- This is the fixed end stop of a robot's shoulder or elbow joint; a lug on the turning disc runs against it from either side, normally through a rubber buffer on each flank.
- Datum: joint axis, and the seat of the gear's flange (height 0).
- Housing face: height 4 mm, solid and at least 16 mm thick along the centre line, from 48 mm radius out to 99 mm.
- Gear: flange Ø95 with screw heads up to height 11; body Ø74 up to height 18.
- Turning disc: underside at height 18.2. Its lug hangs down to 11.5, between radii 37.5 and 47, and has radial flanks.
- A cover's screw posts leave 17 mm to each side of the centre line.
- Worst load: 14 kN from the lug's inner edge, at 37.5 mm radius, either way, if a buffer is missing at full speed.
- Two per arm, 240 a year.

The lug passes above the gear's flange, but the only solid metal to bolt to lies outside it. So the block has a body on the housing face and a nose that reaches in over the screw heads.

The nose starts at height 11.5, just above the heads, and ends at 17.8, 0.4 under the disc. That leaves 6.3 mm, so its strength must come from width: 20 mm. Its flanks are parallel and the lug's are radial, so bare steel meets first at the nose's tip, 36 mm out along the centre line and 13 mm from the root. There the 14 kN gives 14 000 × 13 / (6.3 × 20² / 6) = 433 MPa at the root. Plain C45 yields at about 340, so a nose of it would fall short by some 90 MPa. The block is therefore of 42CrMo4, quenched and tempered, which yields at about 750, 1.7 times that stress. The nose's end is hollowed to 37.5 mm radius to clear the gear's body.

Screws alone would slip under such a blow. Two 8 mm dowels, at 58 and 82 mm, take it. The inner one sees 14 × (82 − 36) / 24 = 27 kN, or 534 MPa in shear, a load for a hardened pin. Two M5 screws between them only hold the block down.

It is milled from flat bar bought quenched and tempered, so that no hardening follows to warp it, with the dowel holes reamed in the same set-up, and blackened.

CAD program (CadQuery, mm):

```python
"""Stop block, of 42CrMo4, quenched and tempered. It is dowelled and screwed to the drum's lobe, and its nose reaches in over the reducer's flange."""

import cadquery as cq

CLEAR = {2: 2.4, 2.5: 2.9, 3: 3.4, 4: 4.5, 5: 5.5}
REAMED = 0.02
UNIT_TOP = 18
UNIT_GAP = 0.2
STOP = dict(inner=37.5, low=11.5, nose=10, front=49, rear=88, half=16, pins=(58, 82), pin=8, screws=(70, 10))
DRUM_RIGHT = 45
DRIVE_X = 41

DISC_BACK = UNIT_TOP + UNIT_GAP
STOP_FOOT, STOP_TOP = DRUM_RIGHT - DRIVE_X, DISC_BACK - 0.4
STOP_PINS = [(x, 0) for x in STOP["pins"]]
STOP_POINTS = [(STOP["screws"][0], side * STOP["screws"][1]) for side in (1, -1)]

height = STOP_TOP - STOP_FOOT
foot = cq.Workplane("XY", origin=(0, 0, STOP_FOOT))

nose = foot.box(STOP["rear"], 2 * STOP["nose"], height, centered=(False, True, False))
bore = foot.circle(STOP["inner"]).extrude(height)
relief = cq.Workplane("XY").box(2 * STOP["front"], 2 * STOP["half"], STOP["low"], centered=(True, True, False))

part = (
    foot.center(STOP["front"], 0)
    .box(STOP["rear"] - STOP["front"], 2 * STOP["half"], height, centered=(False, True, False))
    .edges("|Z")
    .fillet(2)
    .union(nose)
    .cut(bore)
    .edges("|Z")
    .edges(
        cq.selectors.BoxSelector(
            (STOP["front"] - 0.1, -STOP["nose"] - 0.1, STOP_FOOT),
            (STOP["front"] + 0.1, STOP["nose"] + 0.1, STOP_TOP),
        )
    )
    .fillet(3)
    .cut(relief)
)

result = (
    part.faces(">Z")
    .workplane(origin=(0, 0, STOP_TOP))
    .pushPoints(STOP_POINTS)
    .hole(CLEAR[5])
    .faces(">Z")
    .workplane(origin=(0, 0, STOP_TOP))
    .pushPoints(STOP_PINS)
    .hole(STOP["pin"] - REAMED)
)
```
